A handheld extruder lays molten PE or PP into the corner between two plates at right angles. This part slides along the joint and shapes the bead. Its holder's front face is 0, forward is toward the joint, and sideways positions count from the melt nozzle's axis.

- Seam: a fillet with legs of about 13 mm. The tool travels to the right and the bead is left behind on the left. Melt must not run ahead.
- Melt: 230 °C, up to 6 kg/h, from a stainless nozzle ending at 0, with a mouth of Ø12, 5.1 deep. The joint there must not leak.
- Holder: four M4 screws from behind, 13.5 mm to the right and 23 mm to the left, each 8 mm above and below the axis.
- A preheating nozzle stands 31 mm to the right.
- The welder leans on it with up to 200 N.
- Plastic must not stick to it.
- Users may want other seam shapes, in small runs; 1,000 of this one a year.

Molten PE doesn't stick to PTFE, and PTFE stands 230 °C. It can't be injection moulded, so the shoe is milled from solid, which suits small runs of other shapes too.

Two flanks at 45° bear on the plates. At 200 N each takes 141 N over some 1,600 mm², about 0.1 MPa, little enough for so soft a material.

On the right a nose reaches 38 mm forward, to 1.5 mm from the corner, and all but shuts it ahead of the melt. Behind it the sole lies at 30.5 mm, 9 mm short of the corner: a leg of 9 x 1.41 = 12.7 mm. A channel 14 mm wide and 2 deep crowns the bead and opens to the left. The right end stays 6 mm clear of the preheating nozzle.

The melt enters by an 8 mm hole through a spigot of Ø11.92 x 5. Warming by 200 K swells the spigot by about 0.3 mm, so it seals itself in the mouth. PTFE would creep under M4 threads, so the holes are tapped M8 for steel inserts.

The model, in CadQuery:

```python
"""Welding shoe. Fillet shoe: its flanks bear on both plates, its nose shuts the joint ahead of the melt, and the bead leaves to the left.
Its spigot swells tight in the nozzle as it warms."""

from math import radians, tan
import cadquery as cq

LENGTH = 809
SLIP = 0.04  # play of a spigot
PITCHES = {3: 0.5, 4: 0.7, 5: 0.8, 6: 1, 8: 1.25, 10: 1.5}
TAP_RUN_OUT = 2  # pitches of core hole under a thread
MELT_D = 8
SHOE_X = 771
SHOE_SPIGOT_D = 12
SHOE_SPIGOT = 5
SHOE_RIGHT, SHOE_LEFT, SHOE_FILLET, SOLE_X = -25, 50, 3, 801.5
SHOE_SECTION = [(16, 0), (16, 9), (23, 14), (23, 16.5), (1.5, LENGTH - SHOE_X)]  # half height, station
BEAD_WIDTH, BEAD_DEPTH = 14, 2
SHOE_SCREWS = [(y, z) for y in (-13.5, 23) for z in (-8, 8)]
SHOE_INSERT_D = 8
SHOE_INSERT = 14


def drilled(d, mouths, depth):
    """Blind tapped holes with the drill's point; under a thread the core hole runs on."""
    core, end = round(d - PITCHES[d], 1), depth + TAP_RUN_OUT * PITCHES[d]
    point = end + core / 2 * tan(radians(20))
    hole = (
        cq.Workplane("XZ")
        .polyline([(0, 0), (d / 2, 0), (d / 2, depth), (core / 2, depth), (core / 2, end), (0, point)])
        .close()
        .revolve(360, (0, 0, 0), (0, 1, 0))
        .val()
    )
    return cq.Workplane("XY").pushPoints(mouths).eachpoint(lambda place: hole.moved(place))


SOLE = SOLE_X - SHOE_X


def bead_channel():
    return (
        cq.Workplane("XY", origin=(-BEAD_WIDTH / 2, 0, SOLE - BEAD_DEPTH))
        .box(SHOE_LEFT + 1.5 * BEAD_WIDTH, BEAD_WIDTH, BEAD_DEPTH, centered=(False, True, False))
        .edges("|Z")
        .fillet(6)
    )


tip = LENGTH - SHOE_X

body = (
    cq.Workplane("YZ", origin=(SHOE_RIGHT, 0, 0))
    .polyline(SHOE_SECTION + [(-y, z) for y, z in SHOE_SECTION[::-1]])
    .close()
    .extrude(SHOE_LEFT - SHOE_RIGHT)
    .edges("|X")
    .filter(lambda e: abs(e.Center().z - SHOE_SECTION[1][1]) < 0.01)
    .fillet(SHOE_FILLET)
)

above_sole = cq.Workplane("XY", origin=(-BEAD_WIDTH / 2, 0, SOLE)).box(
    SHOE_LEFT + BEAD_WIDTH / 2, 60, tip - SOLE, centered=(False, True, False)
)
nose_slope = (
    cq.Workplane("XZ")
    .polyline([(SHOE_RIGHT, SOLE), (SHOE_RIGHT, tip), (SHOE_RIGHT + tip - SOLE, tip)])
    .close()
    .extrude(30, both=True)
)
spigot = cq.Workplane("XY").circle(SHOE_SPIGOT_D / 2 - SLIP).extrude(-SHOE_SPIGOT)
melt = cq.Workplane("XY", origin=(0, 0, -SHOE_SPIGOT)).circle(MELT_D / 2).extrude(tip + SHOE_SPIGOT)

result = (
    body.cut(above_sole)
    .cut(nose_slope)
    .cut(bead_channel())
    .union(spigot)
    .cut(melt)
    .cut(drilled(SHOE_INSERT_D, SHOE_SCREWS, SHOE_INSERT + 0.5))
)
```
